Needed: an end closure for the back posts of a folding chair.

The post is a tube of 30 x 20 mm with corners of 6 mm and 2 mm walls, so its bore is 26 x 16 mm with corners of 4 mm, as extruded. The back cloth has a pocket at each side that crews pull down over the post and off again, many times a year.

- The cloth mustn't catch on the way on or off, nor drag the part out.
- With the chair folded, the post hangs upside down; the part must stay in.
- It is the highest point of the open chair, near the sitter's shoulders: blunt, with no hard edge.
- Black, pushed in after the post is coated.
- 12,000 a year.

The cloth decides the outside. The cap begins flush with the 30 x 20 mm post, narrows by 2 degrees a side and is only 3 mm high, with a 2 mm radius round its top edge. A pocket slides over it without meeting a step, and on the way off there is no rim to pull on.

Three barbed rings hold it. They are 0.3 mm larger than the bore all round, along an 18 mm shank, and each tapers toward the inside of the tube, so the plug goes in more easily than it comes out. The last taper is steeper, as a lead-in.

I mould it in hard TPE: soft enough for the rings to take up the scatter of the bore, firm enough to grip. The shank is cored to a 3.2 mm wall, which keeps the rings springy and lets them strip off the tool.

CAD program (FreeCAD, mm):

```python
"""Post plug."""

import math

import FreeCAD as App
import Part
from FreeCAD import Vector

THIN = 20
HEAVY_WALL = 2
POST_W = 30
TUBE_R = 6
POST_CAP = (3, 2)
SHANK_WALL, DRAFT = 3.2, 1
BARB_BITE, BARB_LAND, BARB_LEAD, BARB_ANGLES = 0.3, 4, 2, (6, 6, 20)  # the last leads into the tube
SHANK_L = len(BARB_ANGLES) * (BARB_LAND + BARB_LEAD)


def rounded_rect(width, height, radius, by=0, z=0):
    """A rounded rectangle, grown by the given amount on every side."""
    x, y = width / 2 - radius, height / 2 - radius
    centres = [(x, y), (-x, y), (-x, -y), (x, -y)]
    arcs = [
        Part.makeCircle(radius + by, Vector(cx, cy, z), Vector(0, 0, 1), 90 * k, 90 * (k + 1))
        for k, (cx, cy) in enumerate(centres)
    ]
    edges = []
    for k, arc in enumerate(arcs):
        following = arcs[(k + 1) % 4]
        start = arc.valueAt(arc.LastParameter)
        end = following.valueAt(following.FirstParameter)
        edges += [arc, Part.makeLine(start, end)]
    return Part.Wire(edges)


def drafted(outline, by, z, length, taper):
    """A rounded bar from z along the signed length, narrowing by the taper angle."""
    inset = abs(length) * math.tan(math.radians(taper))
    sections = [rounded_rect(*outline, by=by, z=z), rounded_rect(*outline, by=by - inset, z=z + length)]
    return Part.makeLoft(sections, True, True)


def add_shank(part, bore):
    """A hollow shank below z = 0, with barbed rings that are larger than the tube's bore."""
    for k, angle in enumerate(BARB_ANGLES):
        top = -k * (BARB_LAND + BARB_LEAD)
        ring = Part.Face(rounded_rect(*bore, by=BARB_BITE, z=top))
        part = part.fuse(ring.extrude(Vector(0, 0, -BARB_LAND))).removeSplitter()
        part = part.fuse(drafted(bore, BARB_BITE, top - BARB_LAND, -BARB_LEAD, angle)).removeSplitter()
    hollow = drafted(bore, BARB_BITE - SHANK_WALL, -SHANK_L, SHANK_L, DRAFT)
    return part.cut(hollow).removeSplitter()


def plug(outline, bores, height, edge):
    part = drafted(outline, 0, 0, height, 2 * DRAFT)
    part = part.makeFillet(edge, [e for e in part.Edges if e.BoundBox.ZMin > height - 0.01])
    for bore in bores:
        part = add_shank(part, bore)
        # the edges of the hollow's floor, at z = 0 inside the bore
        x, y = bore[0] / 2, bore[1] / 2
        floor = App.BoundBox(-x, -y, -0.1, x, y, 0.1)
        part = part.makeFillet(0.8, [e for e in part.Edges if floor.isInside(e.BoundBox)])
    return part


result = plug(
    (THIN, POST_W, TUBE_R),
    [(THIN - 2 * HEAVY_WALL, POST_W - 2 * HEAVY_WALL, TUBE_R - HEAVY_WALL)],
    *POST_CAP,
)
Part.show(result)
```
